The disc blade of a hand-driven cable slitter rolls freely on the cable. This part carries the blade and turns with it. Positions are from the blade's mid-plane.

Neighbours:
- Blade: 3 mm thick, 22 mm bore, centred within 0.04 mm.
- Two M20 x 1 hexagon nuts, 4.5 mm thick, one on each side of the blade. After a blade change, the edge must return to the same sideways position.
- Two flanged sintered bushes, pressed in from the ends: 12 mm outside, 10 mm long under a 16 x 2 flange. They run on a fixed axle.
- Two carrier legs, 47 mm apart, each faced with a 0.2 mm shim. End play is 0.05 mm.

The blade brings 800 N radially, at slow speed. The machine stands in dusty workshops.

Length follows from the gap: 47 less two shims, two flanges and the end play is 42.55 mm.

A thread would centre the blade poorly, so the blade sits on a plain land of 21.96 mm. The land begins at the blade's left face, where its shoulder stops the left nut. That nut stays tight when the blade is changed, and so the edge returns to its place. The land is 2.8 mm long, shorter than the blade is thick, so the right nut clamps the blade and not the land.

Reliefs 1.5 mm wide let both threads run out beside the land. There the wall over the 12 mm bore is 3.25 mm. With 400 N on each bush, 16.3 mm out, bending is 6.5 N m, or 13 MPa.

Such low stress allows free-cutting steel, turned from bar and blackened. Land, shoulder, left thread and bore are cut in one chucking to run true with each other.

CAD program (FreeCAD, mm):

```python
"""Blade arbor. The left nut seats on the land's shoulder and places the blade; the right nut clamps it."""

import FreeCAD as App
import Part
from FreeCAD import Vector

FIT = 0.04  # play of a running or slip fit
CHAMFER = 0.5
BLADE_T = 3
ARBOR_D, ARBOR_PITCH = 20, 1  # M20 x 1
BLADE_BORE, LAND_L, RELIEF_D, RELIEF_W = 22, BLADE_T - 0.2, 18.5, 1.5  # the arbor's plain land for the blade, and its threads' reliefs
BUSH_OD = 12
BUSH_FLANGE_T = 2
LEG_GAP = 47
SHIM_T = 0.2
END_PLAY = 0.05
ARBOR_L = LEG_GAP - 2 * (SHIM_T + BUSH_FLANGE_T) - END_PLAY


def turned(points):
    """A solid about Z from its half section, given as (radius, z)."""
    profile = Part.makePolygon([Vector(r, 0, z) for r, z in points + points[:1]])
    return Part.Face(profile).revolve(Vector(0, 0, 0), Vector(0, 0, 1), 360)


crest, relief, land, end = ARBOR_D / 2, RELIEF_D / 2, (BLADE_BORE - FIT) / 2, ARBOR_L / 2
bore = BUSH_OD / 2
left, right = [[(land, z), (relief, z), (relief, z + way * RELIEF_W), (crest, z + way * RELIEF_W), (crest, way * (end - ARBOR_PITCH)),
                (crest - ARBOR_PITCH, way * end), (bore + CHAMFER, way * end), (bore, way * (end - CHAMFER))]
               for way, z in ((-1, -BLADE_T / 2), (1, LAND_L - BLADE_T / 2))]
arbor = turned(left[::-1] + right)

result = arbor
Part.show(result)
```
